A forklift's fork carriage is a face plate held between two sides. Design one side, with the lower roller's centre as datum.

A second roller sits 390 mm above. Both turn on welded stubs with 18 mm spigots, and each takes 15 kN fore and aft. The 20 mm face plate has its front 75 mm ahead and runs from 50 mm below to 460 mm above. A cross shaft, 107 mm ahead and 382 mm up, turns in a greased bush 61 mm outside and 25 mm long. It pulls each side with 13 kN forward and 8 kN down. The forks' hooks slide past 40 mm ahead of the shaft's centre. The grease nipple is M6 and must be reached from above and ahead.

Fixed mast parts begin 35 mm behind the rollers. The two bushes must line up. 300 a year, outdoors.

Rollers, face plate and shaft all meet in this piece, so it is one flat S355 plate, laser-cut, 25 mm thick to match the bush. The bush's hole is bored in line with the other side's after welding, since welding would pull two finished bores apart. Two 9 mm holes on the roller line hold the plate for that cut.

The rear edge is 31 mm behind the rollers and passes the fixed parts with 4 mm to spare. At the top front a lug reaches round the shaft. Its front is 38 mm ahead of the shaft's centre, 2 mm clear of the forks' hooks when the forks are level. In front of the bush 7.5 mm of steel remains; in shear, 13 kN over 2 × 7.5 × 25 mm is 35 MPa. Below, the lug slopes back into the face plate's line to carry the pull down.

The lug's upper edge slopes at 36°, so the nipple points up and forward, and a hole tapped M6 leads straight to the bush. Two 18 mm holes place the roller stubs. They and the 9 mm holes are drilled, since a laser leaves holes this small rough and tapered in 25 mm plate.

CAD program (build123d, mm):

```python
"""Carriage side. The lower roller's centre is at x = -25, z = 490; ahead is -x, and up is +z."""

from math import cos, radians, sin, tan
from build123d import *

EDGE_BREAK = 0.5  # the chamfer on cut edges that a hand can meet
STUB_PILOT = (18, 6, 7)
STAGE_GAP = 4
OUTER_X = -17
INNER_X = OUTER_X - 2 * STAGE_GAP
CARRIAGE_ROLLER_Z = (490, 880)
PLATE_T = 25
PIVOT = (-132, 872)
PIVOT_R = 38
SHAFT_BUSH = 61
LUG_SLOPE = 36
LUG_EDGE = 43
FACE_X, CARRIAGE_Z, CARRIAGE_REAR = (-100, -80), (440, 950), 6
CARRIAGE_CLAMPS = [(INNER_X, 580), (INNER_X, 790)]  # holes that hold a side while it is bored
X = Vector(1, 0, 0)
Y = Vector(0, 1, 0)
CUT = Mode.SUBTRACT
CLEAR = {3: 3.4, 4: 4.5, 5: 5.5, 6: 6.6, 8: 9, 10: 11, 12: 13.5, 16: 17.5}


def outline(corners):
    """A face through corners (u, v), or (u, v, radius) where they are rounded."""
    spans, edges = [], []
    for k, (u, v, *radius) in enumerate(corners):
        here = Vector(u, v)
        if radius:
            a, b = ((Vector(*corners[n % len(corners)][:2]) - here).normalized() for n in (k - 1, k + 1))
            r, half = radius[0], radians(a.get_angle(b)) / 2
            spans.append((here + a * (r / tan(half)), here + (a + b).normalized() * (r / sin(half) - r), here + b * (r / tan(half))))
        else:
            spans.append((here,))
    for span, following in zip(spans, spans[1:] + spans[:1]):
        if len(span) == 3:
            edges.append(Edge.make_three_point_arc(*span))
        if (following[0] - span[-1]).length > 1e-5:
            edges.append(Edge.make_line(span[-1], following[0]))
    return Face(Wire(edges))


def polar(r, angle, centre=(0, 0)):
    return centre[0] + r * cos(radians(angle)), centre[1] + r * sin(radians(angle))


def plane_across(axis, place=0):
    return Plane.YZ.offset(place) if axis is X else Plane.XZ.offset(-place) if axis is Y else Plane.XY.offset(place)


def plate(sketch, axis, ends, mode=Mode.ADD):
    faces = sketch if isinstance(sketch, list) else [sketch]
    extrude([plane_across(axis, min(ends)) * face for face in faces], amount=abs(ends[1] - ends[0]), dir=axis, mode=mode)


def rounds(spots, d, axis, ends, mode=Mode.ADD):
    plate([Pos(*spot) * Face(Wire.make_circle(d / 2)) for spot in spots], axis, ends, mode)


def holes(spots, d, axis, ends):
    rounds(spots, d, axis, ends, CUT)


def break_edges(edges, size):
    """A size of 0 leaves them as cut."""
    if size:
        chamfer(edges, size)


def lug_nipple(y):
    return Pos(PIVOT[0], y, PIVOT[1]) * Rot(0, -LUG_SLOPE, 0) * Pos(0, 0, LUG_EDGE)


def circle(d):
    return Face(Wire.make_circle(d / 2))


edge_break = EDGE_BREAK

with BuildPart() as p:
    front, (x, z), slope = PIVOT[0] - PIVOT_R, polar(LUG_EDGE, 90 + LUG_SLOPE, PIVOT), tan(radians(LUG_SLOPE))
    plate(outline([(FACE_X[0], CARRIAGE_Z[0]), (CARRIAGE_REAR, CARRIAGE_Z[0], 15), (CARRIAGE_REAR, CARRIAGE_Z[1], 15), (x + (CARRIAGE_Z[1] - z) / slope, CARRIAGE_Z[1], 10),
                   (front, z - (x - front) * slope, 18), (front, PIVOT[1] - 22, 36), (FACE_X[0], 775, 30)]), Y, (0, PLATE_T))
    break_edges(p.edges().filter_by(Plane.XZ), edge_break)
    holes([PIVOT], SHAFT_BUSH, Y, (0, PLATE_T))
    holes([(INNER_X, z) for z in CARRIAGE_ROLLER_Z], STUB_PILOT[0], Y, (0, PLATE_T))
    holes(CARRIAGE_CLAMPS, CLEAR[8], Y, (0, PLATE_T))
    extrude(lug_nipple(PLATE_T / 2) * circle(6), amount=-LUG_EDGE, mode=CUT)

result = p.part
```
